- The last gear of a small gearmotor: it turns a robot's wheel axle three times slower than the pinion that drives it.
- Datum: the gear's axis, with z toward the wheel. Another gear turns on the same pin and ends at z = -0.1 mm.
- Pinion: acetal, 12 teeth, module 0.5, profile shift +0.3, axis 11.9 mm away, from z = -0.2 to 4.8. A larger gear on its axis ends at z = -0.2.
- Fixed steel pin, 2 mm, ending at z = 2.1 ± 0.5.
- Hexagon axle, 3 mm across flats, pushed in from the wheel's side to z = 3.6.
- Bush: bore 6.2 mm, from its thrust face at z = 5.0 to z = 8.5.
- Room: 10 mm radius.
- Torque 0.05 N m in steady driving and 0.075 N m at peak, 148 rpm, both ways, greased.
- Quantity: 20,000 a year.

Three times 12 teeth makes 36. A profile shift of -0.3 matches the pinion's, and the 9.4 mm tip radius stays inside the room.

One moulding joins pin, gear and axle. A 2.15 mm bore, 2.8 mm deep, runs on the pin and clears even the longest one. Beyond 0.7 mm of plastic, a hexagon socket of 3.12 mm starts at z = 3.5 and is 4.9 mm deep. The 6 mm hub round it turns in the bush and leaves 1.2 mm of wall at the hexagon's corners. A shoulder at z = 4.8 leaves 0.2 mm to the bush.

The teeth are 3.6 mm wide and carry 0.075 / 0.009 = 8.3 N. If one tooth takes it all at its tip, 1.3 mm above a root 0.76 mm thick, the bending stress is 6 x 8.3 x 1.3 / (3.6 x 0.76²) = 31 MPa. Nylon bears that peak, since even moist it yields only at about 40 MPa. Steady driving loads the teeth at every turn, with 0.05 / 0.009 = 5.6 N. Two teeth share it near the tip, and one alone carries it at most 1.0 mm above the root: 6 x 5.6 x 1.0 / (3.6 x 0.76²) = 16 MPa, below the 20 MPa or so that moist nylon bears for millions of turns. It also pairs well with the acetal pinion.

Only a 0.2 mm raised ring touches the gear below. The gate lies in a dimple 0.6 mm deep beside it, so its stub can't use up the end play.

The part in build123d (millimetres):

```python
"""Output gear."""

import math
from build123d import *

LEAD_IN = 0.3
DRAFT = 1
AXLE = 3  # hexagon, across flats
AXLE_SLIP = 0.12
FINE_MODULE = 0.5
WHEEL_TEETH = 36
SHIFT, FINE_BACKLASH, FINE_DEDENDUM = 0.3, 0.05, 1.5
WHEEL_TIP = 9.4
PIN_D = 2
PIN_PLAY = 0.15
OUTPUT_PIN_L = 16
OUTPUT_PIN_Z = -8.2
PIN_END_ROOM = 0.7
COMPOUND_ZS = (-1.8, 3.1)
OUTPUT_Z = 5.7
COMPOUND_L = 7.4
OUTPUT_FACE = 3.6
THRUST = 0.2
DIMPLE_X, DIMPLE_D, DIMPLE_DEPTH, DIMPLE_DRAFT = 3.6, 2.2, 0.6, 10  # in a gear's web: the gate's vestige lies in it
OUTPUT_HUB, SOCKET_Z = 6, 9.2
OUTPUT_BORE = OUTPUT_PIN_Z + OUTPUT_PIN_L + PIN_END_ROOM - OUTPUT_Z
CASE_TOP = 14.2
PIN_BOSS = 4.6
UP = (Align.CENTER, Align.CENTER, Align.MIN)


def polar(radius, degrees):
    return radius * math.cos(math.radians(degrees)), radius * math.sin(math.radians(degrees))


def lean(height, draft=DRAFT):
    return abs(height) * math.tan(math.radians(draft))


def hexagon(flats):
    with BuildSketch() as outline:
        RegularPolygon(flats / 2, 6, major_radius=False)
    return outline.sketch


def section(*corners):
    """Half of a round piece, as (radius, z) corners, ready to revolve about z."""
    with BuildSketch(Plane.XZ) as outline:
        Polygon(*corners, align=None)
    return outline.sketch


def boss(diameter, tip, root, draft=DRAFT):
    """A drafted round boss on the z axis, `diameter` across at its tip."""
    with BuildPart() as cone:
        revolve(section((0, tip), (diameter / 2, tip), (diameter / 2 + lean(root - tip, draft), root), (0, root)))
    return cone.part


def funnel(diameter, mouth, into):
    """The lead-in of a hole whose mouth lies at z = mouth; into is 1 or -1."""
    with BuildPart() as cone:
        revolve(section((0, mouth), (diameter / 2 + LEAD_IN, mouth), (diameter / 2 - LEAD_IN, mouth + 2 * into * LEAD_IN), (0, mouth + 2 * into * LEAD_IN)))
    return cone.part


def gear_outline(module, teeth, shift=0, backlash=0, tip=None, phase=0, dedendum=1.25):
    """20 degree involute teeth; the first one points `phase` degrees from x."""
    pitch, angle = module * teeth / 2, math.radians(20)
    base, root, tip = pitch * math.cos(angle), pitch - module * (dedendum - shift), tip or pitch + module * (1 + shift)
    involute = lambda a: math.tan(a) - a
    half = lambda r: math.degrees((math.pi / 2 + 2 * shift * math.tan(angle) - backlash / module) / teeth + involute(angle) - involute(math.acos(min(base / r, 1))))
    radii = (base, (2 * base + tip) / 3, tip)
    with BuildSketch() as outline:
        with BuildLine():
            for k in range(teeth):
                middle, step = phase + 360 * k / teeth, 360 / teeth
                for side in (-1, 1):
                    Line(polar(root, middle + side * half(base)), polar(base, middle + side * half(base)))
                    ThreePointArc(*[polar(r, middle + side * half(r)) for r in radii])
                Line(polar(tip, middle - half(tip)), polar(tip, middle + half(tip)))
                Line(polar(root, middle + half(base)), polar(root, middle + step - half(base)))
        make_face()
    return outline.sketch


def wheel_outline():
    return gear_outline(FINE_MODULE, WHEEL_TEETH, -SHIFT, 2 * FINE_BACKLASH, WHEEL_TIP, 0, FINE_DEDENDUM)


def gate_dimple():
    with BuildPart() as dimple:
        with Locations((DIMPLE_X, 0)):
            add(boss(DIMPLE_D - 2 * lean(DIMPLE_DEPTH, DIMPLE_DRAFT), THRUST + DIMPLE_DEPTH, THRUST, DIMPLE_DRAFT))
    return dimple.part


shoulder, top, socket = COMPOUND_ZS[1] + COMPOUND_L - OUTPUT_Z, CASE_TOP - 0.1 - OUTPUT_Z, SOCKET_Z - OUTPUT_Z
hub, web = OUTPUT_HUB / 2, THRUST + 2
with BuildPart() as gear:
    extrude(wheel_outline().moved(Pos(0, 0, THRUST)), OUTPUT_FACE)
    with Locations((0, 0, web)):
        Cylinder(6.7, OUTPUT_FACE, align=UP, mode=Mode.SUBTRACT)
    revolve(section((0, 0), (PIN_BOSS / 2, 0), (PIN_BOSS / 2, THRUST), (hub + 1, THRUST), (hub + 1, shoulder), (hub, shoulder), (hub, top - LEAD_IN), (hub - LEAD_IN, top), (0, top)))
    Cylinder((PIN_D + PIN_PLAY) / 2, OUTPUT_BORE, align=UP, mode=Mode.SUBTRACT)
    extrude(hexagon(AXLE + AXLE_SLIP).moved(Pos(0, 0, socket)), top, mode=Mode.SUBTRACT)
    add([funnel(PIN_D + PIN_PLAY, 0, 1), funnel(AXLE + LEAD_IN, top, -1), gate_dimple()], mode=Mode.SUBTRACT)

result = gear.part
```
